Background: a pump's exhaust silencer is a plastic tube with a light non-return disc at the bottom. Its top needs a closure that can be taken off to clean the gauze inside. Heights are from the tube's top edge, down negative.

- Tube: 31 mm outside, M28 × 1 female thread, 5 mm deep.
- Gauze tube, 25.5 mm outside and 24.7 mm inside, ends at −4 and must be held down.
- The disc's stem comes up the axis, 3.1 to 3.5 mm thick. Its tip is at −5 with the disc shut and must be stopped at 0. It needs guiding.
- A coil spring round the stem, 6 mm outside and 5 mm inside, must seat at −18. Force up to about 1 N.
- Exhaust air up to 120 °C and 0.2 bar.
- 4,000 a year.

Closing, guiding, stopping and seating the spring can all be done by one moulding. PA6-GF30 keeps its shape at 120 °C. Two splits form the outer thread, so nothing has to unscrew in the mould.

The top is a disc 31 mm across and 2 mm thick, flush with the tube. Its M28 × 1 skirt is 4 mm long and 2 mm thick at the end, which lands on the gauze. The pressure pushes with only 0.02 MPa × 615 mm², about 12 N, so this short thread is enough. The rim gives no hold for unscrewing the lid: it is smooth, only 2 mm high and flush with the tube. So a finger bar is moulded across the top, 20 mm long, 2 mm thick and 6 mm high. It thins to 1.8 mm at its top edge for draft.

A guide tube hangs 18 mm down the middle. Its bore widens from 3.8 to 4.2 mm for draft and always holds at least 13 mm of the stem. The flat underside at the end of the bore is the stem's stop. The tube's lower rim, 4.2 to 7.2 mm across, seats the spring. The inside corners at the skirt and the guide tube are rounded 1 mm.

CAD program (FreeCAD, mm):

```python
"""Silencer lid."""

import FreeCAD as App
import Part
from FreeCAD import Vector

SIL_D = 31
SIL_LID_T = 2
DISH_D, DISH_DEPTH, PIP_D = 26, 0.3, 4
BAR_L, BAR_T, BAR_H, BAR_LEAN = 20, 2, 6, 0.1  # finger bar; each side leans in by so much for draft
SOCKET_L = 18
LID_THREAD, LID_DEPTH, LID_ROOT_R = (28, 1), 4, 1


def turned(*profile):
    """A solid of revolution about z, from (radius, z) corners."""
    points = [Vector(x, 0, z) for x, z in profile]
    face = Part.Face(Part.makePolygon(points + points[:1]))
    return face.revolve(Vector(0, 0, 0), Vector(0, 0, 1), 360)


r = LID_THREAD[0] / 2
lid = Part.makeCylinder(SIL_D / 2, SIL_LID_T)
lid = lid.makeFillet(0.6, [e for e in lid.Edges if abs(e.CenterOfMass.z - SIL_LID_T) < 1e-4])
lid = lid.cut(turned((PIP_D / 2, SIL_LID_T), (PIP_D / 2, SIL_LID_T - DISH_DEPTH), (DISH_D / 2, SIL_LID_T - DISH_DEPTH), (DISH_D / 2, SIL_LID_T)))
skirt = turned((r - 2.2, 0), (r - 2, -LID_DEPTH), (r, -LID_DEPTH), (r, 0))
socket = turned((1.9, 0), (2.1, -SOCKET_L), (3.6, -SOCKET_L), (3.8, 0))  # guides the disc's stem
x, y = BAR_L / 2, BAR_T / 2
bar = Part.makeWedge(-x, SIL_LID_T / 2, -y, BAR_LEAN - y, BAR_LEAN - x, x, SIL_LID_T + BAR_H, y, y - BAR_LEAN, x - BAR_LEAN)
bar.rotate(Vector(0, 0, 0), Vector(1, 0, 0), 90)  # a wedge narrows along y, so it is stood up
lid = lid.fuse([skirt, socket, bar]).removeSplitter()
roots = [
    e for e in lid.Edges
    if isinstance(e.Curve, Part.Circle)
    and abs(e.CenterOfMass.z) < 1e-4
    and min(abs(e.Curve.Radius - 3.8), abs(e.Curve.Radius - (r - 2.2))) < 1e-4
]
lid = lid.makeFillet(LID_ROOT_R, roots)

result = lid
Part.show(result)
```
